In a toy's battery box this part takes current from the positive pip of an AA cell to a 0.5 mm fuse lead in the next room. It stands in a slot 9.2 mm wide and 0.6 mm deep, whose two lips hold it by its edges and have their front faces 1.6 mm from the slot's back; the pip may be only 1.0 mm high, and a spring presses the cell this way with an estimated 3.5 to 7 N. The fuse lead waits 3.1 mm behind the slot's back, beyond a wall with a 3.4 mm wide notch that begins 5.1 mm below the cell's axis; the current is 0.3 A, or 0.77 A for a moment, and 50,000 are needed a year. The slot is closed 6.3 mm above the cell's axis and open below, where a stop under the tag, 5.55 mm below the axis, keeps the part in.

The shortest pip decides the shape. On a flat 0.4 mm plate, a 1.0 mm pip puts the cell's shoulder 1.4 mm from the slot's back, so the cell would rest on the lips at 1.6 mm and never touch. A dimple 0.4 mm high moves the shoulder out to 1.8 mm, and the pip meets metal first. Its top is 3 mm across.

The plate is 9 mm wide, so its edges sit behind both lips with 0.2 mm of play. Its 1.5 mm corners help it into the slot.

At the lower edge a tag 3 mm wide folds back through the notch. It reaches 4.6 mm behind the plate, with a 1.2 mm hole for the fuse lead, 3.1 mm behind the slot's back. Plate, dimple and tag are one piece, so the only joint is the soldered one.

DC01 steel carries under an ampere easily. The part is made in a progressive die and nickel plated, against rust and for soldering.

The model, in CadQuery:

```python
"""Plus contact. Its back lies on z = 0, at the slot's back, with the cell toward +z; the cell's axis is at x = y = 0, and +y is up."""

import cadquery as cq

CONTACT_T, CONTACT_W, CONTACT_UP, CONTACT_DOWN, CONTACT_R = 0.4, 9, 6.3, 5.5, 1.5
CONTACT_BEND_R = 0.4
DIMPLE_D, DIMPLE_H = 3, 0.4  # meets the shortest pip that IEC 60086 allows before the cell meets the slots' lips
TAG_W, TAG_L, TAG_HOLE, TAG_ROOT = 3, 4.6, 1.2, 1.7

outer = CONTACT_BEND_R + CONTACT_T
low = TAG_ROOT - CONTACT_DOWN

plate = (
    cq.Workplane("XY")
    .center(0, (CONTACT_UP + low) / 2)
    .rect(CONTACT_W, CONTACT_UP - low)
    .extrude(CONTACT_T)
    .edges("|Z")
    .fillet(CONTACT_R)
)

dimple = cq.Workplane(obj=cq.Solid.makeCone(DIMPLE_D / 2 + DIMPLE_H, DIMPLE_D / 2, DIMPLE_H))

tag = (
    cq.Workplane("YZ")
    .moveTo(low, 0)
    .lineTo(low, CONTACT_T)
    .lineTo(outer - CONTACT_DOWN, CONTACT_T)
    .tangentArcPoint((-CONTACT_DOWN, CONTACT_T - outer), relative=False)
    .lineTo(-CONTACT_DOWN, -TAG_L)
    .lineTo(CONTACT_T - CONTACT_DOWN, -TAG_L)
    .lineTo(CONTACT_T - CONTACT_DOWN, -CONTACT_BEND_R)
    .tangentArcPoint((outer - CONTACT_DOWN, 0), relative=False)
    .close()
    .extrude(TAG_W / 2, both=True)
)
tag_hole = (
    cq.Workplane("XZ", origin=(0, -CONTACT_DOWN, TAG_W / 2 - TAG_L))
    .circle(TAG_HOLE / 2)
    .extrude(2 * CONTACT_T, both=True)
)

result = (
    plate
    .union(dimple.translate((0, 0, CONTACT_T)))
    .cut(dimple)
    .union(tag)
    .cut(tag_hole)
)
```
